Design the pivot that holds a small swivel caster together for good.

From the underside of the fixed top plate, going down: the plate itself is 1 mm steel above that face, with a 4.7 mm hole. The swivelling fork is 1 mm thick, with a 6.2 mm hole, and turns freely between two ball rings. Below it a loose cup, 0.6 mm thick with a 6.1 mm hole, holds the lower balls; its underside must be kept at 4.6 mm, or the balls jam or rattle.

The fork tips under load and pulls down on one side of the cup with 4 N, 7.8 mm from the axis. The pivot must not turn or loosen in the plate. A roller, 25 mm across, runs beneath with its centre 15 mm off the axis and 17.2 mm down.

It works indoors, among zinc-plated parts. 40,000 a year.

The distance from plate to cup sets the play of both ball rings, so it can't depend on how hard the rivet is struck. I give the rivet a shoulder, 6 mm across and 4.6 mm long. The plate is clamped on top of it, and the head carries the cup at the bottom.

Above the shoulder a 4.6 mm neck passes through the plate and is staked over to a tail 7 mm across and 1.2 mm high. The head is 10.4 mm across and 1.4 mm thick, and its rounded edge stays about 2.7 mm clear of the roller.

At 40,000 a year a cold-headed blank in C10C suits: head and shoulder are formed from wire, and the steel stays soft enough to stake. It is zinc plated before fitting. The load is small: 4 N at 7.8 mm bends the neck with 31.2 / 9.56 = 3.26 MPa.

The model, in build123d:

```python
"""Swivel rivet. As set: its tail clamps the plate on its shoulder, and its head carries the ball cup.

z points up, and the underside of the plate is at z = -3.2.
"""

from build123d import *

STEEL = 1
DOME_DEPTH = 2.2
CUP_STEEL = 0.6
CUP_TOP = -7.2
RIVET_HEAD_D, RIVET_HEAD = 10.4, 1.4
RIVET_SHOULDER_D, RIVET_D, RIVET_TAIL_D, RIVET_TAIL = 6, 4.6, 7, 1.2


def turned(points, radius=0):
    """A section for revolving about z, through (r, z) points, with a radius or one for each corner."""
    with BuildSketch(Plane.XZ) as section:
        with BuildLine():
            if radius:
                FilletPolyline(*points, radius=radius, close=True)
            else:
                Polyline(*points, close=True)
        make_face()
    return section.sketch


RIVET_SEAT = -DOME_DEPTH - STEEL
RIVET_NECK = CUP_TOP - CUP_STEEL

with BuildPart() as rivet:
    revolve(turned([(0, RIVET_NECK - RIVET_HEAD), (RIVET_HEAD_D / 2, RIVET_NECK - RIVET_HEAD), (RIVET_HEAD_D / 2, RIVET_NECK),
                    (RIVET_SHOULDER_D / 2, RIVET_NECK), (RIVET_SHOULDER_D / 2, RIVET_SEAT), (RIVET_D / 2, RIVET_SEAT), (RIVET_D / 2, -DOME_DEPTH),
                    (RIVET_TAIL_D / 2, -DOME_DEPTH), (RIVET_TAIL_D / 2, RIVET_TAIL - DOME_DEPTH), (0, RIVET_TAIL - DOME_DEPTH)],
                   [0, 0.8, 0.3, 0, 0, 0, 0, 0, 0.8, 0]), Axis.Z)

result = rivet.part
```
